Where a pool cleaner's hose meets the wall connector, the wide body of that connector must be closed and brought down to hose size.

All heights run from the body's open end, z = 0, into the body.

- Body: 46 mm bore at z = 0, narrowing to 45.7 mm at z = 9; 51 mm outside; moulded in ASA.
- A side port opens in the body from z = 18; leave it free.
- Hose: 15 mm bore, 20 mm outside, on the same axis. Its end stops at z = -22. A nut, 27 mm across, screws along its skin and wedges its wall on this part from z = -24 to z = -38.
- Pressure: up to 3 bar, on for hours every day. Flow 35 l/min.
- The joint to the body is permanent.
- The hose is tugged from all sides.
- Chlorinated water and sun; 40,000 a year.

Pressure on the full bore is the load that counts: 1,650 mm² × 0.3 MPa = 495 N, trying to push this part out of the body. I mould it in ASA and glue it in. Its spigot fits the body's taper with about 0.04 mm a side over 8 mm, some 1,150 mm² of joint, so the glue carries only 0.4 MPa. A flange 49.4 mm across stops it at the body's end.

The closing plate is 2.6 mm thick. Alone it would see about 14 MPa at its rim, day after day. Six ribs, 1.8 mm thick, tie the rim to a neck that runs on inside. They lower that stress and also brace the neck when the hose is tugged. The part ends at z = 9, well short of the port.

Outside, a tail 24 mm long with two 16 mm ridges takes the hose. The ridges alone would not hold it at 3 bar; the nut clamps it over the one nearer the neck. Jaws form the tail, and the rest draws straight.

The model, in build123d:

```python
"""Connector tail."""

from math import cos, radians, sin, tan
from build123d import *

DRAFT = 1.0  # degrees
STRETCH = 0.02  # of the hose on its tail
HOSE_BORE = 7.5
BARB_L = 24


def sketch(points, plane=Plane.XY):
    """A closed outline: (u, v) is a corner, (u, v, r) a rounded corner, a list of points a smooth curve."""
    ends = [(Vector(*p[0]), Vector(*p[-1])) if isinstance(p, list) else (Vector(*p[:2]),) * 2 for p in points]
    runs = []
    for k, p in enumerate(points):
        if isinstance(p, list):
            spots = [Vector(*q) for q in p]
            runs.append((spots[0], Edge.make_three_point_arc(*spots) if len(p) == 3 else Edge.make_spline(spots), spots[-1]))
        elif len(p) == 3:
            c = ends[k][0]
            a, b = (ends[k - 1][1] - c).normalized(), (ends[(k + 1) % len(points)][0] - c).normalized()
            half = radians(a.get_angle(b)) / 2
            start, end = c + a * (p[2] / tan(half)), c + b * (p[2] / tan(half))
            runs.append((start, Edge.make_three_point_arc(start, c + (a + b).normalized() * (p[2] / sin(half) - p[2]), end), end))
        else:
            runs.append((ends[k][0], None, ends[k][0]))
    edges = []
    for (_, edge, end), (start, _, _) in zip(runs, runs[1:] + runs[:1]):
        edges += [edge] if edge else []
        edges += [Edge.make_line(end, start)] if (end - start).length > 1e-6 else []
    return plane * Face(Wire(edges))


def inset(points, by):
    """The outline moved inward, by one amount or by one for each side."""
    flat = [q for p in points for q in (p if isinstance(p, list) else [p])]
    n, moved = len(flat), []
    by = by if isinstance(by, (list, tuple)) else [by] * n
    hand = 1 if sum(a[0] * b[1] - a[1] * b[0] for a, b in zip(flat, flat[1:] + flat[:1])) > 0 else -1
    for k, p in enumerate(flat):
        u, v = (Vector(*p[:2]) - Vector(*flat[k - 1][:2])).normalized(), (Vector(*flat[(k + 1) % n][:2]) - Vector(*p[:2])).normalized()
        turn = u.cross(v).Z
        shift = Vector(-u.Y, u.X) * by[k] if abs(turn) < 1e-6 else (v * by[k - 1] - u * by[k]) / turn
        radius = [max(p[2] - (by[k] + by[k - 1]) / 2 * (1 if turn * hand > 0 else -1), 0.4)] if len(p) == 3 else []
        moved.append((p[0] + hand * shift.X, p[1] + hand * shift.Y, *radius))
    moved = iter(moved)
    return [[next(moved) for _ in p] if isinstance(p, list) else next(moved) for p in points]


def rectangle(x0, x1, y0, y1, r=0):
    return [(x, y, r) if r else (x, y) for x, y in ((x0, y0), (x1, y0), (x1, y1), (x0, y1))]


def draw(points, z0, z1, lean=DRAFT, wall=0, at=None, plane=Plane.XY, mode=Mode.ADD):
    """Extrudes an outline from z0 to z1 with draft: it has its size at z0 (or `at`) and narrows toward z1."""
    leans = lean if isinstance(lean, (list, tuple)) else [lean] * sum(len(p) if isinstance(p, list) else 1 for p in points)
    way, at = (1 if z1 > z0 else -1), (z0 if at is None else at)
    sizes = [[wall / cos(radians(a)) + way * (z - at) * tan(radians(a)) for a in leans] for z in (z0, z1)]
    loft([sketch(inset(points, s), plane.offset(z)) for s, z in zip(sizes, (z0, z1))], ruled=True, mode=mode)


def turn(*points, at=Location(), mode=Mode.ADD):
    """Revolves a section (radius, height) about the z of a place."""
    revolve(at * sketch(points, Plane.XZ), Axis(at.position, Plane(at).z_dir), mode=mode)


def barb(z, way=1, r=HOSE_BORE, length=BARB_L, ridge=0.5):
    """Outline of a hose tail from its shoulder at z to its tip."""
    shank = round(r * (1 + STRETCH) + 0.02, 2)
    steps = [(shank, 0), (shank, 0.36), (r + ridge, 0.38), (shank, 0.66), (shank, 0.72), (r + ridge, 0.74), (r - 0.4, 1)]
    return [(radius, z + way * length * s) for radius, s in steps]


NECK_R, WAY_R = 8.4, 6.1  # neck of a hose tail and its bore at the tip
WALL_END = -22

top = 9
with BuildPart() as tail:  # its neck runs on inside, and six ribs tie it to the rim
    turn((WAY_R, WALL_END - BARB_L), *barb(WALL_END, -1)[::-1], (NECK_R, WALL_END), (NECK_R + 0.3, -2, 1.5), (21.4, -2), (22.2, -3), (24.6, -3, 1), (24.7, 0), (22.96, 0), (22.85, top - 1), (22.4, top), (20.9, top),
         (20.8, 0.6), (9.1, 0.6), (8.95, top), (8.1, top), (WAY_R + 0.8, top - 3))
    with BuildPart(mode=Mode.PRIVATE) as rib:
        draw(rectangle(8.3, 21.8, -0.9, 0.9), 0, top - 0.5)
    add([rib.part.rotate(Axis.Z, 60 * k) for k in range(6)])

result = tail.part
```
